A camera processor gives off 1 W on the underside of its board, in the belly of a small drone. Spread that heat into the air that passes through floor slots below it. The air may be at 40 °C.

Datum: centre of the chip's face, which looks down; z is up.

- The chip is 14 x 14. A soft gap filler, 12 x 12 x 1.0 as cut, goes against it and wants squeezing by 10 to 30 %.
- Two plastic pegs, 1.9 across, stand at x ±10.5, y 0. Their seats are at z -1.3, and the pegs rise 1.8 above them.
- The board's edges are at x ±13.5; its top is at z 2.5.
- Free room: x ±19, y ±15, from the floor at z -2.4 to a tray at z 5.4.

Nothing else need hold it, as the filler presses it down. Make 100,000 a year, as light as you can.

With 1.3 mm between seat and chip, a 0.5 mm sheet leaves 0.8 for the filler, a squeeze of a fifth. That settles the thickness, and 5052 aluminium conducts well and bends without cracking.

A flat plate would use only the room under the board. I turn up both sides into fins 5 mm high overall. At 31.6 mm outside width they pass the board's edges with 1.8 mm to spare and end 1.7 mm below the tray. The piece is 26 mm long.

Plate and fins give about 20 cm² of surface. At 10 W/m²K in still air, 1 W makes some 50 K of rise. That is high on a 40 °C day on the ground, and has to be tested; moving air will lower it.

Two 2.0 mm holes drop over the pegs. In the progressive die the same holes are the pilots that locate the strip, so they cost no extra station.

The model, in OpenSCAD:

```openscad
// Heat sink. z = 0 is its underside, on the pegs' seats, 1.3 below the chip's face.

$fn = 96;

SINK_T = 0.5;
SINK_HALF = 15.8;
SINK_L = 26;
SINK_PEG = 10.5;
SINK_FIN = 5;
eps = 0.01;

module oblong(x, y, w, h, r = 0.4) {
    translate([x, y])
        offset(r = r)
            square([w - 2 * r, h - 2 * r], center = true);
}

// A U of sheet along y.
module channel(half, length, height, t, r) {
    rotate([90, 0, 0])
        linear_extrude(length, center = true)
            difference() {
                oblong(0, height, 2 * half, 2 * height, r + t);
                oblong(0, height, 2 * (half - t), 2 * (height - t), r);
                translate([-half - eps, height])
                    square([2 * (half + eps), height + eps]);
            }
}

module heat_sink() {
    difference() {
        channel(SINK_HALF, SINK_L, SINK_FIN, SINK_T, SINK_T);
        for (side = [1, -1])
            translate([side * SINK_PEG, 0, -eps])
                cylinder(r = 1, h = SINK_T + 2 * eps);
    }
}

heat_sink();
```
